Background: a robot's hand is tilted by a small servo, which hangs from the head of a turning spindle. One piece in front and one behind join the two.

Requirements, measured upward from the wrist axis and sideways from the centre line:
- the spindle's head has flats 30 mm apart, 41 to 49 mm up, with M3 threads at ±11 mm, 45 up;
- the servo's case is also 30 mm thick, with M2.5 threads at ±15 mm, 18 and 34 up;
- a 24 mm wide cover stands 3 mm proud of the case from 38 up to below the axis;
- the servo's output disc, 22 mm across, turns about the axis 3 mm outside the case;
- a fixed guard surrounds the turning wrist at a radius of 27 mm;
- peak torque about the wrist axis is 3.5 N m.

Eight a year; in view, and to look dark.

Spindle head and servo are equally thick, so a flat plate spans both without a step. I cut it from 3 mm 6061-T6 by laser and anodise it black.

The servo's cover makes it an upside-down U. A 24.6 mm wide notch straddles the cover, two legs take the M2.5 screws, and a bridge nearly 11 mm high takes the M3 screws. The plate is 37 mm wide. With its outer face 18 mm from the axis, its corners turn at a radius of 25.8 mm, inside the guard. The legs stop 13 mm above the wrist axis, 2 mm clear of the output disc.

Two plates share 3.5 N m. Each leg then pulls or pushes with 1.75 / 0.030 = 58 N, and beside a screw hole it has 3.3 × 3 = 9.9 mm², which gives 6 MPa.

The model, in CadQuery:

```python
"""Wrist plate. Joins the spindle's head to the wrist servo.
The origin lies 280 mm above the wrist axis, in the middle of the plate's thickness; z points up."""

import cadquery as cq

FOREARM = 280
CLEAR = {2.5: 2.9, 3: 3.4, 4: 4.5, 5: 5.5, 6: 6.6, 8: 9}  # ISO 273, medium
BRACKET_T = 3  # arm plates, forks and brackets
SMALL = dict(width=36, length=51, head=12, cover=24, rows=(18, 34))
SERVO_EDGE = 3
WRIST_HEAD = (42, -239, -231)


def oblong(u0, u1, v0, v1, r, t):
    """A plate of thickness t in the middle of the XZ plane, with rounded corners."""
    return (
        cq.Workplane("XY")
        .box(u1 - u0, t, v1 - v0)
        .edges("|Y")
        .fillet(r)
        .translate(((u0 + u1) / 2, 0, (v0 + v1) / 2))
    )


def servo_holes(servo):
    return [(s * (servo["width"] / 2 - SERVO_EDGE), y - FOREARM) for s in (-1, 1) for y in servo["rows"]]


def servo_window(servo):
    """Room for a servo's raised covers, in the plates that hold it."""
    return oblong(
        -servo["cover"] / 2 - 0.3,
        servo["cover"] / 2 + 0.3,
        -FOREARM - servo["head"] - 0.3,
        -FOREARM + servo["length"] - servo["head"] - 0.7,
        2,
        2 * BRACKET_T,
    )


SPINDLE_SCREWS = [(x, sum(WRIST_HEAD[1:]) / 2) for x in (-11, 11)]
WRIST_CASE_SCREWS = servo_holes(SMALL)

half = SMALL["width"] / 2 + 0.5
plate = (
    oblong(-half, half, 13 - FOREARM, WRIST_HEAD[2], 2, BRACKET_T)
    .cut(servo_window(SMALL))
    .faces("<Y")
    .workplane(origin=(0, 0, 0))
    .pushPoints(SPINDLE_SCREWS)
    .hole(CLEAR[3])
    .faces("<Y")
    .workplane(origin=(0, 0, 0))
    .pushPoints(WRIST_CASE_SCREWS)
    .hole(CLEAR[2.5])
)

result = plate
```
